One shaft carries the turn of a switch handle to a detent wheel, a stop plate and four cams. Distances are from the floor of the handle's socket, where the shaft starts.

- **Square bores, all 6.1 mm:** handle 0 to 13 mm; detent wheel 24.65 to 40.15; stop plate 40.15 to 42.65; four cams, each 15.8 mm long, the first from 43 mm and the others at 21.5 mm steps.
- **Front end:** an M3 screw enters by 4.5 mm and holds the handle.
- **Retention:** a 2 x 10 mm spring pin crosses the shaft at 39.05 mm, trapped between detent wheel and stop plate.
- **Rear end:** the cover's inner face is at 134 mm.
- **Load:** 6 N·m between handle and stop plate.
- **Yearly need:** 50,000.
- **Surroundings:** damp, unheated cabinets.

Every bore is the same square, so 6 mm drawn bar serves as it comes, with 0.1 mm of play. It is sawn to length, drilled, tapped and zinc plated against the damp.

The last cam's bore ends at 43 + 3 x 21.5 + 15.8 = 123.3 mm. A length of 128 mm passes it by 4.7 and stays 6 mm short of the cover.

The weakest place is the 2 mm pin hole. It lies ahead of the stop plate, so the full 6 N·m goes through it. Two limbs of 2 x 6 mm remain, 4 mm apart between centres: 6,000 / 4 = 1,500 N on each, or 125 MPa mean shear. Mild steel with a yield of 235 MPa gives way in shear at about 136, which leaves almost nothing, so the bar is C45.

The front end has 8 mm of M3 thread for a screw that uses 4.5. The drill runs 2 mm deeper.

The part in build123d (millimetres):

```python
"""Shaft."""

from build123d import *

PLAY = 0.1
PLATE_T = 4
PANEL_MAX = 5
FRAME_T = 6
SOCKET_Z = 13
SHAFT = 6
SHAFT_L = 128
SHAFT_TAP = 3
SHAFT_TAP_L = 8
PIN_D = 2
STAR_W = 12
HOUSING_Y = FRAME_T + PLATE_T
SHAFT_Y = -PANEL_MAX - SOCKET_Z
STAR_Y = HOUSING_Y + 0.15 + STAR_W / 2
STOP_Y = STAR_Y + STAR_W / 2
PIN_Y = STOP_Y - PIN_D / 2 - PLAY
UP, DOWN = ((Align.CENTER, Align.CENTER, end) for end in (Align.MIN, Align.MAX))
CUT = Mode.SUBTRACT


def holes(spots, d, z0, z1):
    with Locations([(x, y, z0) for x, y in spots]):
        Cylinder(d / 2, z1 - z0, align=UP, mode=CUT)


with BuildPart() as p:
    Box(SHAFT, SHAFT, SHAFT_L, align=UP)
    holes([(0, 0)], SHAFT_TAP, 0, SHAFT_TAP_L)
    holes([(0, 0)], SHAFT_TAP - 0.5, 0, SHAFT_TAP_L + 2)
    with Locations((0, 0, PIN_Y - SHAFT_Y)):
        Cylinder(PIN_D / 2, SHAFT, rotation=(0, 90, 0), mode=CUT)

result = p.part
```
